A rover's solar panel folds through 90 degrees on two pivots, and this arm is the free-running one; its partner, 1,080 mm away, drives and locates the panel. The arm is fixed to the flat back of a carbon-skinned honeycomb panel, which takes load only through bonded inserts with M5 threads. The pivot's axis lies 100 mm off that back. There a 12 mm pin crosses a fork 26 mm wide, with room for 36 mm round the axis. Two flanged dry bushes, 14 mm outside with 1 mm flanges, run on the pin. Between assembly and the coldest night the deck shrinks 3.7 mm more than the panel, so the arm must slide on the pin. At launch it sees about 250 N square to the panel and 200 N along it. We need two a year.

The inserts are the weak link, so the foot is long. Its first and last screw rows lie 45 and 230 mm from the axis. At worst the first, of two screws, takes (250 × 230 + 200 × 100) / 185 = 419 N. The foot is 248 × 50 × 10 mm with six M5 screws.

A rib 16 mm thick rises from it to the eye. In the 26 mm fork, with both bush flanges, that leaves 4 mm each way, just over the 3.7 mm of shrinkage. The eye is 36 mm across, which leaves 11 mm of metal round the 14 mm bore and half the fork's room free. A triangular window lightens the rib.

I mill it from 7075-T6, from both sides, and ream the eye for the bushes. At two a year that beats welding a rib to a plate, which would ruin this alloy's temper and pull the bore out of line.

The part in CadQuery (millimetres):

```python
"""Hinge arm."""

import math
import cadquery as cq

HINGE_W = 100
ARM_T = 16
ARM_BASE = 50
ARM_LENGTH = 250
CLEARANCE = {3: 3.4, 4: 4.5, 5: 5.5, 6: 6.6, 8: 9, 10: 11}
ARM_SCREWS = [(x, y) for x in (17, -17) for y in (45, 135, 230)]
EYE = 18


def on_eye(radius, degrees):
    a = math.radians(degrees)
    return radius * math.cos(a), HINGE_W + radius * math.sin(a)


# A foot on the panel's back
foot = (
    cq.Workplane("XY", origin=(0, -2, 0))
    .box(ARM_BASE, ARM_LENGTH - 2, 10, centered=(True, False, False))
    .faces(">Z")
    .workplane(origin=(0, 0, 0))
    .pushPoints(ARM_SCREWS)
    .hole(CLEARANCE[5])
)

# A rib that ends in an eye on the hinge's axis
side = cq.Workplane("YZ", origin=(-ARM_T / 2, 0, 0))
rib = (
    side.polyline(
        [
            (-2, 10),
            (ARM_LENGTH - 4, 10),
            (ARM_LENGTH - 4, 16),
            on_eye(EYE, 65),
            (-EYE, HINGE_W),
            (-2, 24),
        ]
    )
    .close()
    .extrude(ARM_T)
    .edges(cq.selectors.NearestToPointSelector((0, ARM_LENGTH - 4, 16)))
    .fillet(6)
    .edges(cq.selectors.NearestToPointSelector((0, -2, 24)))
    .fillet(8)
)
eye = side.center(0, HINGE_W).circle(EYE).extrude(ARM_T)
lightening = (
    side.polyline([(22, 26), (165, 26), (22, 76)])
    .close()
    .extrude(ARM_T)
    .edges("|X")
    .fillet(7)
)
bore = side.center(0, HINGE_W).circle(7).extrude(ARM_T)  # H7 for the bushes

result = rib.union(eye).cut(lightening).union(foot).cut(bore)
```
